Please design the bottom plate of a small tow tractor's welded frame, 50 a year. Measure x from the centreline and y from the nose.

- Skirt, inner faces: x ±317 and y 8, corner radii 117. Rear wall: y 1302.
- A steered drive about (0, 190) sweeps a radius of 150.
- Rear tyres, 200 diameter: x 226 to 306, axle at y 1195, 40 above your underside.
- Uprights on 40 wide tabs, to be placed without a jig: gussets (±274, 214–224), bulkheads (±200, 366–372) and (±80, 731–739), rails (±160, 412–424) and (±160, 713–725), wall (±100, 1262–1267), wheel cheeks (±207–215, 1195). Floor stops, tabs 16 × 10: (±68, 975), (±160, 1222).
- Floor mount studs may reach down at (±170, 800 and 1150). A switch takes two M5 screws at (0, 947) and (0, 1003).

It helps carry a 210 kg battery and a 100 kg driver. Water drips in everywhere; the battery bay needs air from below.

The plate has to place every upright, let the drive turn and let water out. I laser cut it from 10 mm S235, because all of that is outline and holes. It also gives the M5 threads 10 mm of depth.

The drive's opening is 330 across, which leaves 15 mm round its sweep. Slots with 0.2 mm of play on each side take the tabs, so the frame locates itself for welding. No slot is narrower than 8, so the 5 and 6 mm plates stand against one side of theirs. The wheel cheeks' slots are open at the plate's edge, so push each cheek against the inner side before you tack it.

The full width of 634 ends at y 1090, about 10 mm ahead of the tyres at this height. Behind that the plate narrows to x ±215 and runs between the wheels to the rear wall.

Ten 30 mm holes drain the battery bay and the driver's well, and let air in under the battery. A 16 mm hole drains the hollow rear wall. Four 10 mm holes give the mount studs room.

The model, in build123d:

```python
"""Base plate."""

from itertools import pairwise
from build123d import *

HALF = 325
LENGTH = 1310
PLATE = 8
BASE_T = 10
INSIDE = HALF - PLATE
WALL_Y = LENGTH - PLATE
NOSE_R = 125
BAY_FRONT = 372
BAY_REAR = 731
WELL_Y = BAY_REAR + PLATE
STEER_Y, DRIVE_OPENING = 190, 330
TAB = 40
TAB_PLAY = 0.2
BULKHEAD_TABS, RAIL_TABS, INNER_WALL_TABS, GUSSET_TAB = ((-200, 200), (-80, 80)), (-160, 160), (-100, 100), 274
DRAINS, DRAIN_D = [(s * x, y) for s in (-1, 1) for x, y in ((160, 570), (80, 775), (250, 775), (250, 1025), (110, 1225))], 30  # under the battery and the standing floor
WALL_DRAIN, WALL_DRAIN_D = (0, 1284), 16  # in the hollow rear wall
GUSSET_T = 10
STOP_GAP = 10
BEARER_X = 170
ARCH_Y = 1062
POST_FOOT_X = 207
WHEEL_BOX_X = POST_FOOT_X + PLATE
LINING_Y = 1262
LUG_TAB = 16
MOUNT_Y = (800, 1150)
MOUNTS = [(x, y) for x in (-BEARER_X, BEARER_X) for y in MOUNT_Y]
MOUNT_STUD_ROOM = 10  # a hole in the base under each mount, whose stud may stand through its bearer
FLOOR_SWITCH_AT, FLOOR_SWITCH_SCREWS = (0, sum(MOUNT_Y) / 2), [(0, -28), (0, 28)]  # amid the mounts, where a driver of 50 kg presses it 1.3
SPAR_X = 68
RIB_Y = (822, 1128, 1222)
FLOOR_STOP, FLOOR_STOPS = (30, 10), [(side * x, y) for x, y in ((SPAR_X, FLOOR_SWITCH_AT[1]), (160, RIB_Y[2])) for side in (1, -1)]  # width and thickness; beside the switch and under the heels
AXLE_Y = 1195
TRAY = (620, 285, 450)
TRAY_Y = 568.5
RAIL_T = 12
RAIL_GAP = TRAY[1] + 4
RAIL_PITCH = RAIL_GAP + RAIL_T
STOP_LUG = (28, 103, 170, 12)


def shifted(spots, by):
    return [(x + by[0], y + by[1]) for x, y in spots]


def both_sides(half):
    """An outline from its right half."""
    return [*half, *((-x, *rest) for x, *rest in half[::-1] if x)]


def outline(corners):
    """A face through corners (x, y) or (x, y, radius)."""
    area = sum(a[0] * b[1] - b[0] * a[1] for a, b in pairwise([*corners, corners[0]]))
    with BuildSketch() as flat:
        Polygon(*[c[:2] for c in (corners if area > 0 else corners[::-1])], align=None)
        for x, y, *radius in corners:
            if radius and radius[0]:
                fillet(flat.vertices().sort_by_distance((x, y, 0))[0], radius[0])
    return flat.sketch


def plate(corners, thickness, *holes, tabs=(), slots=()):
    """A flat cut piece; holes are (spots, diameter), tabs (x0, x1, y0, y1), and slots the tabs that go into them."""
    with BuildPart() as piece:
        with BuildSketch():
            add(outline(corners))
            for box in tabs:
                add(outline(oblong(*box)))
            for x0, x1, y0, y1 in slots:
                add(outline(oblong(x0 - TAB_PLAY, x1 + TAB_PLAY, y0 - TAB_PLAY, y1 + TAB_PLAY)), mode=Mode.SUBTRACT)
            for spots, diameter in holes:
                with Locations(*spots):
                    Circle(diameter / 2, mode=Mode.SUBTRACT)
        extrude(amount=thickness)
    return piece.part


def about(middle, width=TAB):
    return middle - width / 2, middle + width / 2


def oblong(x0, x1, y0, y1, radius=0):
    return [(x0, y0, radius), (x1, y0, radius), (x1, y1, radius), (x0, y1, radius)]


SIDES = (1, -1)  # left, right
GUSSET_Y, RAIL_Y = STEER_Y + STOP_LUG[0] / 2 + STOP_GAP, about(TRAY_Y, RAIL_PITCH)

half = [(INSIDE, PLATE, NOSE_R - PLATE), (INSIDE, ARCH_Y + 28), (WHEEL_BOX_X, ARCH_Y + 28, 4), (WHEEL_BOX_X, WALL_Y)]
rows = [((-GUSSET_TAB, GUSSET_TAB), (GUSSET_Y, GUSSET_Y + GUSSET_T)), (BULKHEAD_TABS[0], (BAY_FRONT - PLATE, BAY_FRONT)), *((RAIL_TABS, about(y, RAIL_T)) for y in RAIL_Y),
        (BULKHEAD_TABS[1], (BAY_REAR, WELL_Y)), (INNER_WALL_TABS, (LINING_Y, LINING_Y + PLATE))]  # no slot is narrower than 8: the two thin plates stand against one side
slots = [(*about(x), *span) for places, span in rows for x in places] + [(*about(side * (POST_FOOT_X + PLATE / 2), PLATE), *about(AXLE_Y)) for side in SIDES]
slots += [(*about(x, LUG_TAB), *about(y, FLOOR_STOP[1])) for x, y in FLOOR_STOPS]

result = plate(both_sides(half), BASE_T, ([(0, STEER_Y)], DRIVE_OPENING), (DRAINS, DRAIN_D), ([WALL_DRAIN], WALL_DRAIN_D), (MOUNTS, MOUNT_STUD_ROOM), (shifted(FLOOR_SWITCH_SCREWS, FLOOR_SWITCH_AT), 5), slots=slots)
```
